Design the right aileron of a 5 m delivery drone. Measure from the hinge axis and from the aileron's middle.

- The opening is 903 mm long. The wing skins end 9.5 mm ahead of the axis, and the trailing edge is 55 mm behind it.
- The wing is 15.9 mm deep at the inboard end of the hinge line and 15.2 mm at the outboard end.
- It turns 20 degrees each way on a 3 mm steel rod. The rod passes four fixed lugs, 4 mm thick with eyes of 5.5 mm radius, at 140 and 420 mm each side of the middle.
- A 4 mm thick horn, 302 mm inboard of the middle, drives it and reaches 11.9 mm behind the axis.
- The air's hinge moment is up to 1.3 N m.
- Rain and salt air; 60 a year.

The wing's depth along the hinge changes by only 0.7 mm, so one constant section fits the whole length. That allows an extruded polycarbonate profile, sawn to 900 mm, which leaves 1.5 mm at each end.

The nose has a 7.7 mm radius about the hinge, so the gap to the skins stays the same at every angle. Walls are 1 mm, with two inner webs, and the last 10 mm is solid to a 1.6 mm edge. The hollow cells carry the horn's torque along the span. A 3.2 mm bore for the rod is part of the profile, so no long hole has to be drilled.

Notches for the lugs are 5.6 mm wide and end 7 mm behind the axis, 1.5 mm clear of the eyes. The horn's notch is 4.2 mm wide and ends 12 mm behind the axis, a close fit for gluing.

The part in build123d (millimetres):

```python
"""Right aileron."""

import math
from build123d import *

WING_Y, WING_Z, INCIDENCE = -95, 686, 2  # leading edge
ROOT_CHORD, TIP_CHORD, WING_FOIL = 330, 190, (0.12, 0.04)  # thickness, camber
TRAILING_EDGE = 2.25
BOOM_X, BOOM_RIB = 580, 30
ROOT_X = BOOM_X + BOOM_RIB / 2
TIP_X = 2450
AILERON, AILERON_SERVO_X = (1350, 2250), 1480
FLAP, FLAP_NOSE, FLAP_WALL = 55, 7.7, 1  # behind the hinge
HINGE_ROD = 3
LUG = 4
LUG_NOTCH, HORN_NOTCH = (LUG + 1.6, 7), (LUG + 0.2, 12)  # width, and depth behind the hinge
AILERON_LUGS = (-420, -140, 140, 420)
SERVO_BAY_Y = -77
HORN_X = 19


def foil_height(chord, foil, up, y, edge=TRAILING_EDGE):
    """A four-digit NACA section with a blunt trailing edge: the upper (1) or lower (-1) face, y behind the leading edge."""
    (thick, camber), u = foil, y / chord
    mean = camber * (u * (0.8 - u) / 0.16 if u < 0.4 else (1 - u) * (0.2 + u) / 0.36)
    half = 5 * thick * (0.2969 * u**0.5 - 0.126 * u - 0.3516 * u**2 + 0.2843 * u**3 - 0.1036 * u**4)
    return chord * (mean + up * half) + up * u * edge / 2


WING = Pos(0, WING_Y, WING_Z) * Rot(-INCIDENCE, 0, 0)  # the chord plane, in which the skins are drawn


def chord_at(x):
    return ROOT_CHORD + (TIP_CHORD - ROOT_CHORD) * max(abs(x) - ROOT_X, 0) / (TIP_X - ROOT_X)


def wing_point(x, behind, up=0, wall=0):
    """A point of the wing's upper (1) or lower (-1) face, or of its mean line (0), so far behind the leading edge."""
    return (WING * Pos(x, behind, foil_height(chord_at(x), WING_FOIL, up, behind) - up * wall)).position


def aileron_frame(x):
    """On the aileron's hinge at x: X along the hinge, Y aft along the mean line ahead of it, Z down."""
    inner, outer = (wing_point(math.copysign(s, x), chord_at(s) - FLAP) for s in AILERON)
    along = (inner - outer).normalized() * math.copysign(1, x)
    hinge = chord_at(AILERON_SERVO_X) - FLAP
    aft = wing_point(AILERON_SERVO_X, hinge) - wing_point(AILERON_SERVO_X, hinge + SERVO_BAY_Y)
    return Plane(inner + (outer - inner) * ((abs(x) - AILERON[0]) / (AILERON[1] - AILERON[0])), along, along.cross(aft)).location


def flap_section():
    with BuildSketch() as outer:
        Circle(FLAP_NOSE)
        Polygon((1, -FLAP_NOSE + 0.07), (FLAP, -0.8), (FLAP, 0.8), (1, FLAP_NOSE - 0.07), align=None)
    with BuildSketch() as cells:
        Circle(FLAP_NOSE - FLAP_WALL)
        Polygon((1, FLAP_WALL - FLAP_NOSE + 0.08), (FLAP - 10, -1), (FLAP - 10, 1), (1, FLAP_NOSE - FLAP_WALL - 0.08), align=None)
        Circle(HINGE_ROD, mode=Mode.SUBTRACT)
        with Locations((1, 0), (FLAP / 3, 0)):
            Rectangle(FLAP_WALL, 20, mode=Mode.SUBTRACT)
    with BuildSketch() as section:
        add(outer.sketch)
        add(cells.sketch, mode=Mode.SUBTRACT)
        Circle(HINGE_ROD / 2 + 0.1, mode=Mode.SUBTRACT)
    return section.sketch


def control_surface(length, lugs, horns):
    """A hollow profile about its hinge rod, notched for the lugs and the horns."""
    with BuildPart() as part:
        with BuildSketch(Plane.YZ):
            add(flap_section())
        extrude(amount=length / 2, both=True)
        with BuildSketch():
            for xs, (width, depth) in ((lugs, LUG_NOTCH), (horns, HORN_NOTCH)):
                with Locations(*[(x, depth) for x in xs]):
                    Rectangle(width, 40, align=(Align.CENTER, Align.MAX))
        extrude(amount=20, both=True, mode=Mode.SUBTRACT)
    return part.part


def aileron_horns(side):
    return [(aileron_frame(side * sum(AILERON) / 2).inverse() * aileron_frame(side * AILERON_SERVO_X) * Pos(HORN_X, 0, 0)).position.X]


side = -1

result = control_surface(AILERON[1] - AILERON[0], AILERON_LUGS, aileron_horns(side))
```
